This plate closes the base of an indoor delivery robot and carries the electronics and the tower. Datum: the robot's centre, x forward, in mm.

- Posts below, M6: (101, ±155), (−105, ±135), (108, 0), (181, 0).
- Posts above, M6, about 75 N each: (70, ±85), (−20, ±165), (−143, ±106).
- Below: spring seats, M5, (0, ±121), 31 N; damper anchors, M4, (−132 ± 9, ±94), up to 800 N at 45 degrees.
- Above, M4: wheel controller (−37 ± 42, ±70), computer pillars (−35 ± 40, ±90), lidar mount (85, ±45).
- Board standoffs, 4.2 mm holes: (−132 ± 37.5, ±75.5), (−125, 4).
- Lidar screws, driven from below: on a 28 mm radius about (140, 0), at 0 and ±120 degrees.
- Grommets, 22 mm: (−25, ±91), (−102, ±98).
- Battery leads and main switch need the way open behind x = −180, for 60 mm either side.
- Stay within radius 196: the lidar recess's wall comes down past the rim on both sides. 600 a year.

Everything here bolts to one level, so a flat plate does the job: S235, laser cut, tapped and powder coated. One cut places all the holes. Threads in the plate spare loose nuts that no hand could reach once the base is shut.

The plate is 4 mm thick, which gives an M5 screw five turns of thread. It must also bend a little, because the upper posts stand up to 90 mm aside from the lower ones. Counting a strip only 60 mm wide, 75 N × 90 mm over 160 mm³ gives 42 MPa, far below the steel's 235. A damper's full 800 N puts about 560 N upright on the plate, 49 mm from the nearest lower post, which gives some 170 MPa in the same strip and still holds.

The diameter is 390 mm. The outermost post holes lie at radius 185, which leaves nearly 7 mm of steel outside them. A notch 130 mm wide reaches in to x = −177 for the leads and the switch. Three 8 mm holes let a driver through to the lidar's screws.

The model, in build123d:

```python
"""Cover plate."""

from build123d import *

WALL = 3
SENSOR_BAR_SCREWS = (192, (-18, 18))
BOTTOM_Z = 68
BOTTOM_T = 6
POST_L = 132
BOTTOM_TOP = BOTTOM_Z + BOTTOM_T
COVER_Z, COVER_T, COVER_R = BOTTOM_TOP + POST_L, 4, 195
COVER_TOP = COVER_Z + COVER_T
LOWER_Z = COVER_TOP + POST_L
BATTERY_POST, FRONT_POST = (108, 0), (181, 0)
BASE_POSTS = [(101, 155), (101, -155), (-105, 135), (-105, -135), BATTERY_POST, FRONT_POST]
DECK_POSTS = [(70, 85), (70, -85), (-20, 165), (-20, -165), (-143, 106), (-143, -106)]
WHEEL_D = 165
AXLE_Z = WHEEL_D / 2
ROCKER_Y = 121
ROCKER_W = 22
ROCKER_TOP = 43
SEAT_Z = AXLE_Z + ROCKER_TOP
DAMPER_HEAD = (-132, 193)
EYE_SHOULDER = 10
DAMPER_Y = ROCKER_Y - (ROCKER_W + EYE_SHOULDER) / 2
ANCHOR, ANCHOR_PITCH = (30, 12, 20), 18
LIDAR_X = 140
LIDAR_PCD = 56
MOUNT_SCREWS = [(85, 45), (85, -45)]
CONTROLLER_X, CONTROLLER_SCREWS = -37, (84, 140)
LEAD_GROMMET = 22
HARNESS_HOLES = [(-25, 91), (-25, -91), (-102, 98), (-102, -98)]
TRAY_X = -35
TRAY_SCREWS = (80, 180)
CONVERTER_AT, CONVERTER_PITCH = (65, 135), 84
STANDOFF_L = 12
BOARD_EDGE = 4.5
POWER_BOARD = (84, 160)
POWER_AT, POWER_PROP = Pos(-132, 0, COVER_Z + STANDOFF_L), Pos(7, 4)  # a fifth standoff takes the push on fuses and plugs
CLEAR = {3: 3.4, 4: 4.5, 5: 5.5, 6: 6.6}
STANDOFF_D = 4.2
FLIP = Rot(180, 0, 0)
CUT = Mode.SUBTRACT


def around(azimuth, radius=0, z=0):
    """A place on a circle about the body's axis, its x pointing outward."""
    return Rot(0, 0, azimuth) * Pos(radius, 0, z)


def ring(radius, azimuths, z=0):
    return [around(azimuth, radius, z) for azimuth in azimuths]


def corners(length, width):
    return [Pos(x * length / 2, y * width / 2) for x in (1, -1) for y in (1, -1)]


def pair(pitch):
    return [Pos(0, pitch / 2), Pos(0, -pitch / 2)]


def each(places, pattern, then=Location()):
    return [place * spot * then for place in places for spot in pattern]


def both_sides(x, y, z=0):
    return [Pos(x, y, z), Pos(x, -y, z)]


def plan(places):
    return [(place.position.X, place.position.Y) for place in places]


def board_holes(size):
    return corners(size[0] - 2 * BOARD_EDGE, size[1] - 2 * BOARD_EDGE)


ANCHOR_HOLES = ring(ANCHOR_PITCH / 2, (0, 180), ANCHOR[2])
LIDAR_SCREWS = ring(LIDAR_PCD / 2, (0, 120, 240))
SEATS = both_sides(0, ROCKER_Y, SEAT_Z) + each(both_sides(0, ROCKER_Y, COVER_Z), [FLIP])
ANCHORS = each(both_sides(DAMPER_HEAD[0], DAMPER_Y - (EYE_SHOULDER + ANCHOR[1]) / 2, COVER_Z), [FLIP])
ANCHOR_SCREWS = each(ANCHORS, ANCHOR_HOLES)
SENSOR_BAR_HOLES = each(ring(*SENSOR_BAR_SCREWS, LOWER_Z - WALL), [FLIP])
CONTROLLER = Pos(CONTROLLER_X, 0, COVER_TOP)
CONVERTER = Pos(*CONVERTER_AT, LOWER_Z) * Rot(0, 0, 90) * FLIP
UNIT_SCREWS = each([CONTROLLER], corners(*CONTROLLER_SCREWS), Pos(0, 0, 3)) + each([CONVERTER], pair(CONVERTER_PITCH), Pos(0, 0, 3)) + SENSOR_BAR_HOLES
TRAY_PILLARS = each([Pos(TRAY_X, 0, COVER_TOP)], corners(*TRAY_SCREWS))
POWER_HOLES = each([POWER_AT], [*board_holes(POWER_BOARD), POWER_PROP])
COVER_TAPS = {4: plan(UNIT_SCREWS[:4] + TRAY_PILLARS + ANCHOR_SCREWS) + MOUNT_SCREWS, 5: plan(SEATS[2:])}

with BuildPart() as plate:
    with BuildSketch():
        Circle(COVER_R)
        with Locations((-COVER_R, 0)):  # room behind the main switch, and an open way for the pack's leads
            RectangleRounded(36, 130, 6, mode=CUT)
        with Locations(BASE_POSTS + DECK_POSTS):
            Circle(CLEAR[6] / 2, mode=CUT)
        with Locations(HARNESS_HOLES):
            Circle(LEAD_GROMMET / 2, mode=CUT)
        with Locations((LIDAR_X, 0)), Locations(LIDAR_SCREWS):  # a driver reaches the lidar's screws from below
            Circle(4, mode=CUT)
        with Locations(plan(POWER_HOLES)):
            Circle(STANDOFF_D / 2, mode=CUT)
        for d, points in COVER_TAPS.items():
            with Locations(points):
                Circle(d / 2, mode=CUT)
    extrude(amount=COVER_T)

result = plate.part
```
